Steam from a chamber has to reach a safety valve that stands upright behind it. This part makes that connection and carries the valve.

It starts at a 16.2 mm hole in the chamber's 3 mm wall, whose inner face is 193 mm from the chamber's axis. It ends in a threaded socket that opens downward: 16.2 mm bore, 10 mm deep, then a 13 mm passage. The socket's inner shoulder is 265 mm from the chamber's axis and 80 mm above the hole. Insulation reaches 216 mm from the axis, and the cabinet's rear panel is at 295 mm.

The valve weighs 0.62 kg with its outlet pipe, has a 10 mm inlet and opens at 0.25 MPa. It must pass all the steam that a 4.5 kW heater can make. The water test is at 0.33 MPa, and the steam reaches about 139 °C. Condensate should run back, not collect under the valve. 600 a year.

The steam needs an open way out and up with no joint in the middle, so this is one piece of 16 × 1.5 mm tube in 304 stainless, bent once through 90 degrees.

Its 13 mm bore matches the socket's passage and is wider than the valve's 10 mm inlet, so the pipe doesn't throttle the valve. A 4.5 kW heater makes 4.5 / 2,150 = 2.1 g/s of steam. At 1.9 kg/m³ in 133 mm² that flows at about 8 m/s.

The 1.5 mm wall is chosen for bending and welding; pressure alone would need far less, since 0.33 × 6.5 / 1.5 is 1.4 MPa. The centreline radius is 40 mm, 2.5 times the diameter. It leaves 32 mm straight at the chamber and 40 mm in the riser, so both ends enter their holes square.

The riser stands upright, so water that condenses under the valve falls back. Both ends are plain and are welded, then passivated.

The part in build123d (millimetres):

```python
"""Relief pipe. The origin is the centre of the chamber's hole at the wall's inner face, 193 mm from the chamber's axis; x points outward and z up."""

from math import radians, sin, tan
from build123d import *

BORE = 386
R = BORE / 2
PIPE_D = 16
PIPE_WALL = 1.5
PIPE_BEND = 40
RELIEF_R = 265
RELIEF_RISE = 80


def path(points, close=False):
    """Straight lines through (x, y), rounded where a point has a radius as its third number."""
    edges, ends = [], [Vector(*p[:2]) for p in points]
    for i, p in enumerate(points):
        if len(p) == 2:
            edges.append([ends[i]])
            continue
        a, b = ((ends[k % len(ends)] - ends[i]).normalized() for k in (i - 1, i + 1))
        half = radians(a.get_angle(b)) / 2
        edges.append([ends[i] + a * p[2] / tan(half), ends[i] + (a + b).normalized() * p[2] * (1 / sin(half) - 1), ends[i] + b * p[2] / tan(half)])
    lines = [Edge.make_line(a[-1], b[0]) for a, b in zip(edges, edges[1:] + edges[:close])]
    return Wire(lines + [Edge.make_three_point_arc(*e) for e in edges if len(e) == 3])


RELIEF_PIPE = [(0, 0), (RELIEF_R - R, 0, PIPE_BEND), (RELIEF_R - R, RELIEF_RISE)]
points = RELIEF_PIPE
d = PIPE_D
wall = PIPE_WALL

line = Plane.XZ * path(points)
with BuildPart() as pipe:
    with BuildSketch(Plane(line @ 0, z_dir=line % 0)):
        Circle(d / 2)
        if wall:
            Circle(d / 2 - wall, mode=Mode.SUBTRACT)
    sweep(path=line)

result = pipe.part
```
